Two concentric skirts in a vacuum vessel, 522 mm inside and 550 mm outside, each of 2 mm sheet, hold liquid nitrogen in the 10 mm between them, at up to 2.5 bar against the vacuum. An evaporation source, 237 mm across at most, enters through a 256.3 mm horizontal bore in both skirts, whose axis lies 55 mm above their lower edge and, seen from outside, 70 mm to the right of the vessel's axis; the bore is therefore open at the bottom, where a flat ring closes the gap on either side. Eight parts a year are needed to close the gap round the rest of this opening, at 77 K in use and 200 °C in a bake.

What is missing is the rim of an opening that runs aslant through two cylinders. Measured along the bore, a rim 1 mm proud of both skirts is 16 mm wide where the bore meets them squarely and about 24 mm at its far side.

Cut from tube, it would need a piece some 108 mm long, most of it scrap. I cut a curved strip from 3 mm sheet by laser instead and roll it to 256 mm outside. It covers about 231° and ends level with the skirts' lower edge, on the ring.

The strip's inside, 250 mm across, leaves over 6 mm round the source. Nitrogen presses on at most 14.8 mm of free width: 0.25 × 14.8² / 8 × 6 / 3² = 5 MPa. The steel is 316L, which welds to the skirts, stays tough at 77 K and takes the same electropolish.

CAD program (CadQuery, mm):

```python
"""Right gun arch.

The origin lies on the bore's axis, 469 out from the vessel's axis and 55 above the skirts' lower edge;
z points outward along the bore, and y up.
"""

import cadquery as cq

CF250_TUBE, CF250_WALL = 256, 3
GUN_R, GUN_Z, GUN_OFFSET = 469, 855, 70  # the electron-beam sources
SHROUD_OUT = 275
SHROUD_RING_T = 6
SHROUD_Z = 1075
SKIRT_Z = 800
SKIRT_IN = 261
SKIRT_TOP = SHROUD_Z - SHROUD_RING_T
SLEEVE_PROUD = 1  # the strip stands this far past each skirt, for its welds
PORT_DEPTH = 400  # from the origin to well inside both skirts

# What closes the room between the skirts stands a little past both.
skirt_band = (
    cq.Workplane("XZ", origin=(-GUN_OFFSET, SKIRT_Z - GUN_Z, -GUN_R))
    .circle(SHROUD_OUT + SLEEVE_PROUD)
    .circle(SKIRT_IN - SLEEVE_PROUD)
    .extrude(SKIRT_Z - SKIRT_TOP)
)

skirt_sleeve = (
    cq.Workplane("XY")
    .circle(CF250_TUBE / 2)
    .circle(CF250_TUBE / 2 - CF250_WALL)
    .extrude(-PORT_DEPTH - 60)
    .rotate((0, 0, 0), (0, 0, 1), -90)
    .intersect(skirt_band)
)

back = max(skirt_sleeve.faces().vals(), key=lambda f: f.Area())
arch = back.thicken(-CF250_WALL)

result = cq.Workplane(obj=cq.Solid.makeSolid(arch.Shells()[0]))
```
